Driven by a steel worm at 6,000 rpm, this wheel makes the first reduction of a gearmotor, 28 to 1. The worm is single-start, right-hand, module 0.4, 5 mm in pitch diameter and 5.8 mm outside; its axis crosses at 90°, 8.12 mm from the wheel's axis and 1.2 mm above the wheel's lower face, and at assembly it slides in parallel to the wheel's axis. The wheel is fixed on a hardened pinion with twelve ground splines, 5.53 mm across and 2.4 mm long, under a 7.3 mm shoulder. Another gear turns 0.25 mm above that shoulder's level, and a fixed sleeve stands 6.35 mm from the axis. Up to 44 N acts on the teeth, in grease; 100,000 a year.

One start and 28 to 1 give 28 teeth. They are hobbed at 4.6°, the worm's lead angle, on a blank about 12 mm across, which clears the fixed sleeve by 0.3 mm.

A throated wheel would touch the worm over more of its width, but its raised edges would block a worm that slides in along the axis. So the tooth tips run level across the 2.4 mm face. Brass suits this: it slides well on steel, and the small first contact beds in during the test run.

The face fills the spline length, so the wheel seats against the shoulder and stays below the next gear. The 5.5 mm bore presses on with 0.03 mm of grip, and 0.3 mm chamfers at both ends start it straight. About 2.4 mm of brass remains between bore and tooth roots. The blank is turned from bar before hobbing.

The model, in CadQuery:

```python
"""Worm wheel. Helical, at the lead angle of the worm. It has no throat: the brass beds in to the worm during the test run."""

import math
import cadquery as cq

lead_in = 0.3

pressure_angle, backlash, tooth_chamfer = 20, 0.03, 0.15  # backlash of each gear
worm_module, worm_pitch_d = 0.4, 5
lead_angle = math.atan(worm_module / worm_pitch_d)  # 4.6 degrees: it locks at rest, though vibration can make it creep
teeth = 28
face = 2.4
wheel_bore = 5.5

pitch_r = worm_module * teeth / 2 / math.cos(lead_angle)
tip_r = pitch_r + worm_module
root_r = tip_r - 2.25 * worm_module


def polar(r, degrees):
    return r * math.cos(math.radians(degrees)), r * math.sin(math.radians(degrees))


def tooth_gap(z):
    """The involute gap on +x, as a wire at height z."""
    alpha = math.radians(pressure_angle)
    base_r = pitch_r * math.cos(alpha)
    width = worm_module * math.pi / 2 + backlash

    def half_angle(r):
        roll = math.acos(min(base_r / r, 1))
        return math.degrees(width / 2 / pitch_r + math.tan(roll) - roll - math.tan(alpha) + alpha)

    low, high = root_r + 0.25 * worm_module, tip_r + 0.1 * worm_module
    radii = [low + (high - low) * k / 6 for k in range(7)]
    left = [polar(r, half_angle(r)) for r in radii]
    right = [polar(r, -half_angle(r)) for r in radii]
    return (
        cq.Workplane("XY", origin=(0, 0, z))
        .spline(left)
        .threePointArc((high, 0), right[-1])
        .spline(right[::-1])
        .threePointArc((root_r, 0), left[0])
        .wire()
    )


# bored blank, turned
bore_r = wheel_bore / 2
wheel = (
    cq.Workplane("XZ")
    .polyline([
        (bore_r + lead_in, 0),
        (tip_r - tooth_chamfer, 0),
        (tip_r, tooth_chamfer),
        (tip_r, face - tooth_chamfer),
        (tip_r - tooth_chamfer, face),
        (bore_r + lead_in, face),
        (bore_r, face - lead_in),
        (bore_r, lead_in),
    ])
    .close()
    .revolve(360, (0, 0, 0), (0, 1, 0))
)

# helical tooth gaps, running past both sides of the blank
twist = math.degrees(2 * face * math.tan(lead_angle) / pitch_r)
start = tooth_gap(-face / 2).rotate((0, 0, 0), (0, 0, 1), -twist / 2).val()
gap = cq.Workplane(
    obj=cq.Solid.extrudeLinearWithRotation(
        cq.Face.makeFromWires(start), cq.Vector(0, 0, 0), cq.Vector(0, 0, 2 * face), twist
    )
)
for k in range(teeth):
    wheel = wheel.cut(gap.rotate((0, 0, 0), (0, 0, 1), 360 * k / teeth))

result = wheel
```
